A belt pulley drives a robot joint's reducer through an 8 mm shaft, and this part holds the shaft's two 8 × 16 × 5 mm ball bearings in a carrier plate. Take the plate's reducer side as zero: the plate is 12 mm thick with a 22 mm bore, and the belt pulls with up to 200 N at 19.9 mm. The pulley starts at 13.5 mm and has a recess 24 mm across and 9 mm deep for whatever stands out of the plate. One bearing arrives on the shaft from the reducer side, the other from outside. The small bearings must not be squeezed. Thirteen are made a year.

With both bearings inside the 12 mm plate, the belt would pull 10 mm beyond the outer one and load it with about 500 N. The pulley's recess offers a better place. The sleeve reaches out to 21.5 mm and puts the outer bearing's middle at 19 mm, almost under the belt. With 15.5 mm between the bearings, the outer one takes about 210 N.

The seats are 16.01 mm, so the rings slide in from either end against shoulders 1 mm high. The outside is 21.97 mm and is bonded into the plate; a press fit would close the seats. About 3 mm of wall remains round each bearing.

A flange 26 mm across and 1 mm thick stops the sleeve on the plate's outer face and clears the pulley by 0.5 mm. The part is turned and bored from 6061-T6 bar.

The part in FreeCAD (millimetres):

```python
"""Bearing sleeve. Holds the input shaft's bearings far apart. It slides into its carrier with retaining compound, and the bearings slide in
against its shoulders, so that nothing squeezes their outer rings."""

import FreeCAD as App
import Part
from FreeCAD import Vector

LEAD_IN = 0.5
SEAT_PLAY = 0.01  # H7 on a seat that its bearing slides into
CARRIER = 12  # plates that carry a reducer, its input shaft and its motor
INPUT_BEARING = {"name": "688", "bore": 8, "od": 16, "width": 5}
SLEEVE_D, SLEEVE_PLAY, SLEEVE_FLANGE, SLEEVE_BEARING_Z = 22, 0.03, (26, 1), (1, 16.5)  # the outer bearing lies inside the pulley, under the belt


def chamfered(*profile):
    """A turned profile (r, z), where a third number chamfers that corner."""
    points = []
    for before, here, after in zip(profile[-1:] + profile[:-1], profile, profile[1:] + profile[:1]):
        tip = Vector(here[0], 0, here[1])
        if len(here) > 2:
            for other in (before, after):
                points.append(tip + (Vector(other[0], 0, other[1]) - tip).normalize() * here[2])
        else:
            points.append(tip)
    return points


def turn(profile):
    face = Part.Face(Part.makePolygon(profile + profile[:1]))
    return face.revolve(Vector(0, 0, 0), Vector(0, 0, 1), 360)


SLEEVE_END = SLEEVE_BEARING_Z[1] + INPUT_BEARING["width"]


def sleeve_profile():
    seat, r, (flange, flange_t) = (INPUT_BEARING["od"] + SEAT_PLAY) / 2, (SLEEVE_D - SLEEVE_PLAY) / 2, SLEEVE_FLANGE
    low, high = SLEEVE_BEARING_Z[0] + INPUT_BEARING["width"], SLEEVE_BEARING_Z[1]
    return chamfered((seat, 0, LEAD_IN), (r, 0, LEAD_IN), (r, CARRIER), (flange / 2, CARRIER), (flange / 2, CARRIER + flange_t),
                     (r, CARRIER + flange_t), (r, SLEEVE_END, 0.3), (seat, SLEEVE_END, LEAD_IN), (seat, high), (seat - 1, high), (seat - 1, low), (seat, low))


sleeve = turn(sleeve_profile())

result = sleeve
Part.show(result)
```
